Background: a forklift sets a vending module on a vehicle, and one person then locks each corner from below by hand.

Needs, measured down from the face that is clamped:
1. Clamp with 21 kN. The module's base has a slot of 20 x 44 mm that the fastener's upper end must pass, then grip across its narrow width.
2. Two stop blocks, 17 mm wide, stand in the slot, 6 mm above the clamped face, with 16.6 mm between them. The upper end is lifted over them, turned 90° and lowered between them.
3. The passage below has a bore of 12.5 mm. An M12 locknut, 14.4 mm high, bears 53 mm down and is backed off by 7 mm to unlock.
4. The fastener must be held from below while the nut turns.
5. Road spray; 800 a year.

An oblong head does what the slot asks: 40 x 16 mm passes with 2 mm all round and, once turned, overlaps each long edge by 10 mm. Between the blocks it has 0.3 mm each side.

The overlap bends the head. Half of 21 kN acts about 9 mm outside the shank, 95 N m on a section 16 wide and 12 high, with both upper corners bevelled by 3 mm, which gives about 286 MPa. Plain S235 would yield. The M12 thread is loaded harder still: 21 kN on 84.3 mm² is 249 MPa, and the twist of tightening, about 24 N m at a friction of 0.14, brings it to about 315 MPa. Normalised C45 yields at about 305 MPa, so the screw is C45 quenched and tempered, with a yield point of at least 370 MPa. It is turned from bar, its flats are milled, and it is zinc plated. The head's upper edge is bevelled by 6 mm at its two ends, to find the slot lengthwise as the module comes down. This bevel is turned and leaves the long edges square, so a module that comes down more than 2 mm off sideways would land on the head. Both long upper edges are therefore milled to a bevel of 3 mm x 45° as well, which widens this to 5 mm. This bevel leads the slot's edge only to the head's side, 8 mm from the middle, and the stop blocks below reach 8.5 mm. Lengthwise they end level with the head, 20 mm from the middle, and the shank's play of 0.25 mm each way lets the slot's edge push the head in past them. So the stop blocks' designer is asked for a bevel of 2 mm x 45° on each block's upper edges, at its two sides and its outer end. Without it the module can stop on them.

The M12 thread runs from 46 to about 85 mm down. The nut's lower face moves from 67 to 74 mm, so it stays on the thread. Below, a 9 mm end carries flats for a 7 mm spanner, with which the screw is lifted, turned and held.

CAD program (CadQuery, mm):

```python
"""Lock screw."""

import cadquery as cq

LOCK_HEAD = (40, 16, 12)
LOCK_SHANK = 86
LOCK_BEVEL = 3  # at 45 degrees, along both long upper edges of the head

length, wide, high = LOCK_HEAD

head = cq.Workplane("XY").circle(length / 2).extrude(high).faces(">Z").edges().chamfer(6)
section = (
    cq.Workplane("YZ")
    .polyline([
        (-wide / 2, 0),
        (wide / 2, 0),
        (wide / 2, high - LOCK_BEVEL),
        (wide / 2 - LOCK_BEVEL, high),
        (-wide / 2 + LOCK_BEVEL, high),
        (-wide / 2, high - LOCK_BEVEL),
    ])
    .close()
    .extrude(30, both=True)
)
head = head.intersect(section)  # finds the slot sideways

shank = (
    cq.Workplane("XZ")
    .polyline([
        (0, 0),
        (6, 0),
        (6, -LOCK_SHANK + 1.5),
        (4.5, -LOCK_SHANK),
        (4.5, -LOCK_SHANK - 10),
        (0, -LOCK_SHANK - 10),
    ])
    .close()
    .revolve(360, (0, 0), (0, 1))
)
flats = (
    cq.Workplane("XY", origin=(0, 0, -LOCK_SHANK - 10))
    .pushPoints([(0, -8.5), (0, 8.5)])
    .rect(20, 10)
    .extrude(8)
)
shank = shank.cut(flats)  # flats for a 7 mm spanner

result = head.union(shank)
```
